- Covers the outside of an ankle bearing on a walking robot, one on each side of each foot. A person's own feet are strapped in just ahead of it.
- Datum: ankle centre; x outward along the bearing's axis, y back, z up, mm.
- Bearing bracket: flat outer face at x 56, with an eye of radius 25 about the axis and an open Ø27 bore. Two M3 threads at y ±22, z −44.
- The cover moves with the foot. The foot's top is at z −100.
- The other foot's cover faces it; the ankles are about 345 apart when standing.
- Load: knocks from shoes and from the other foot.
- Should come off with a hex key.
- Indoor use; 40 a year.

Knocks and trouser legs decide this shape: it should have nothing to catch on. I sinter it in PA12 as a smooth dome, which a flat or bent sheet could not give.

At the bracket the cover is 100 mm wide and 112 mm high, so it reaches well past the eye. It closes over 31 mm outward and stops 24 mm above the foot. Two facing covers then leave about 171 mm between them with the feet 345 mm apart.

The wall is about 3 mm at the rim. Two posts, 11 mm in diameter, run from the bracket's face up to the dome, and they also hold it up against a knock from the side at their own height. Most of the crown lies higher. On these two alone, a push at the crown's middle, z −20, would tip the cover about their upper edge at z −38.5 and pull each screw with 18.5 / (2 × 5.5) = 1.7 times its force. So a third post, without a screw, runs from the eye's face up to the dome at y 0, z 19, and such a push lands between the three. It is 9 mm in diameter, as the eye's face is 11.5 mm wide between bore and edge. The M3 × 10 screws sit deep in the two lower posts, with only 3 mm of nylon under their heads. Short screws are therefore enough, and the heads stay below the surface. A long key reaches them from outside.

CAD program (CadQuery, mm):

```python
"""Ankle cover."""

import math
import cadquery as cq

BRACKET_X = (42, 56)
ANKLE_COVER_SCREWS = [(22, -44), (-22, -44)]


def lobes(level, *circles):
    """A belt drawn anticlockwise round circles (y, z, r), across x at a level."""
    headings = [
        math.atan2(b[1] - a[1], b[0] - a[0]) - math.asin((b[2] - a[2]) / math.dist(a[:2], b[:2]))
        for a, b in zip(circles, circles[1:] + circles[:1])
    ]
    belt = cq.Workplane("YZ", origin=(level, 0, 0))
    for i, (u, v, r) in enumerate(circles):
        arrive = headings[i - 1]
        turn = (headings[i] - arrive) % math.tau
        start, middle, end = [
            (u + r * math.sin(arrive + turn * f), v - r * math.cos(arrive + turn * f)) for f in (0, 0.5, 1)
        ]
        belt = belt.lineTo(*start) if i else belt.moveTo(*start)
        belt = belt.threePointArc(middle, end)
    return belt.close().val()


def ankle_cover_row(level, inset):
    return lobes(level, (-14, -40, 36 - inset), (14, -40, 36 - inset), (0, -4, 40 - inset))


def skin(*rows, ruled=True):
    """Lofts through (level, inset) rows."""
    return cq.Workplane(obj=cq.Solid.makeLoft([ankle_cover_row(*row) for row in rows], ruled))


def make_ankle_cover():
    x = BRACKET_X[1]
    base = cq.Workplane("YZ", origin=(x, 0, 0))
    cover = skin((x, 0), (x + 11, 1.5), (x + 23, 9), (x + 31, 26), ruled=False)
    cover = cover.cut(skin((x, 3), (x + 11, 4.5), (x + 21, 11.5), (x + 28, 28)))
    cover = cover.union(base.pushPoints(ANKLE_COVER_SCREWS).circle(11 / 2).extrude(27.5))
    # rests on the bracket's eye, so that a push on the crown doesn't pry on the screws
    cover = cover.union(cq.Workplane("YZ", origin=(x, 0, 0)).center(0, 19).circle(9 / 2).extrude(25.5))
    # M3 clearance holes, with counterbores down to the heads' seats
    return (
        cover.copyWorkplane(cq.Workplane("YZ", origin=(x + 3 + 35, 0, 0)))
        .pushPoints(ANKLE_COVER_SCREWS)
        .cboreHole(3.4, 6.1, 35)
    )


result = make_ankle_cover()
```
